A thumb lever on a reel's side cover has to push a slide plate 5.1 mm along a straight line while it turns 90°, symmetrically about mid-travel. This part links the two.

Datum: the lever's axis, with z = 0 just outside the slide plate and z outward; angles run anticlockwise from the lever's arm, seen from outside. The slide plate lies at z −0.1 to −1.1 and has a cross slot 3.6 mm wide. Behind it, to z −2.6, a fixed plate has a curved slot 4 mm wide, whose ends must stop the motion. The driving point stands at 67°.

A 1.1 mm spring wire hooks in at radius 5.5 mm, 47°. The cover has a 5.7 mm bore, with its inner face at z 2.5 and outer face at z 10.3. The lever sits from z 10.4, has a 3 mm deep socket, 5.6 mm round with flats 4.3 mm apart, and is held by an M2.5 screw.

Thumb load: 40 N at 20.8 mm, also against the stops. Salt water gets in. 20,000 a year.

For 5.1 mm of travel over 90°, the pin must stand 5.1 / (2 sin 45°) = 3.6 mm off the axis. It is 3.5 mm thick, to run in the slide plate's slot, and 2.4 mm long, so that it reaches through into the curved slot and does the stopping too.

Against a stop, the thumb puts 40 × 20.8 / 3.6 = 231 N on the pin. It acts about 1.75 mm from the disc, which bends the root with some 96 MPa. Free-cutting brass takes that, doesn't rust and turns quickly. Salt water slowly draws zinc out of it, so the reel should be rinsed after use. Disc, pin and shaft are one piece, so no joint can work loose.

The disc is 15 mm across, which leaves 1.35 mm of metal outside the spring's 1.3 mm hole. At 2.4 mm thick it has 0.1 mm of play under the cover.

The 5.5 mm shaft rises to z 13.4. Its last 3 mm have flats 4.2 mm apart for the lever's socket, and its end is tapped M2.5, 5.5 mm deep. The outside is turned; flats and offset pin are milled.

CAD program (FreeCAD, mm):

```python
"""Eccentric. X lies along the clutch lever."""

import FreeCAD as App
import Part
from FreeCAD import Vector
from math import cos, radians, sin


def spot(radius, angle):
    return (radius * cos(radians(angle)), radius * sin(radians(angle)))


HEAD_RING_T = 2
WORKS_ANGLE = 22  # direction of the slide plate's travel, from the same line as LEVER_ANGLE
BRIDGE_T = 1.5
DECK = HEAD_RING_T + BRIDGE_T  # outer face of the fixed plate with the curved slot
PLAY = 0.1
THROW = 3.6
CLUTCH_SWING = 90
CAM_PIN = 3.5
CAM_PIN_L = 2.4
CAM_T = 1
YOKE_Z = DECK + CAM_T
ECCENTRIC_Z, ECCENTRIC_T, ECCENTRIC_R, SHAFT_D, SHAFT_AF = YOKE_Z + PLAY, 2.4, 7.5, 5.5, 4.2
LEVER_Z = 15
LEVER_SOCKET = 3
LEVER_ANGLE = 90
SNAP_ANGLE, SNAP_HOLE = 70, 1.3

SHAFT_TOP, SHAFT_TAP = LEVER_Z + LEVER_SOCKET - ECCENTRIC_Z, 5.5
ECCENTRIC_PIN = spot(THROW, 90 + CLUTCH_SWING / 2 + WORKS_ANGLE - LEVER_ANGLE)
ECCENTRIC_EYE = spot(5.5, SNAP_ANGLE + CLUTCH_SWING / 2 + WORKS_ANGLE - LEVER_ANGLE)

# What two flats across Y take off the shaft
flats = [
    Part.makeBox(12, 4, LEVER_SOCKET, Vector(-6, y, SHAFT_TOP - LEVER_SOCKET))
    for y in (SHAFT_AF / 2, -SHAFT_AF / 2 - 4)
]

pin = Part.makeCylinder(CAM_PIN / 2, CAM_PIN_L, Vector(*ECCENTRIC_PIN, -CAM_PIN_L))
shaft = Part.makeCylinder(
    SHAFT_D / 2, SHAFT_TOP - ECCENTRIC_T, Vector(0, 0, ECCENTRIC_T)
).cut(flats)

eye = Part.makeCylinder(SNAP_HOLE / 2, ECCENTRIC_T, Vector(*ECCENTRIC_EYE, 0))
tap = Part.makeCylinder(2.5 / 2, SHAFT_TAP, Vector(0, 0, SHAFT_TOP - SHAFT_TAP))
pilot = Part.makeCylinder(2.05 / 2, SHAFT_TAP + 1.5, Vector(0, 0, SHAFT_TOP - SHAFT_TAP - 1.5))

eccentric = Part.makeCylinder(ECCENTRIC_R, ECCENTRIC_T).cut(eye)
eccentric = eccentric.fuse(pin).fuse(shaft).cut(tap).cut(pilot).removeSplitter()

result = eccentric
Part.show(result)
```
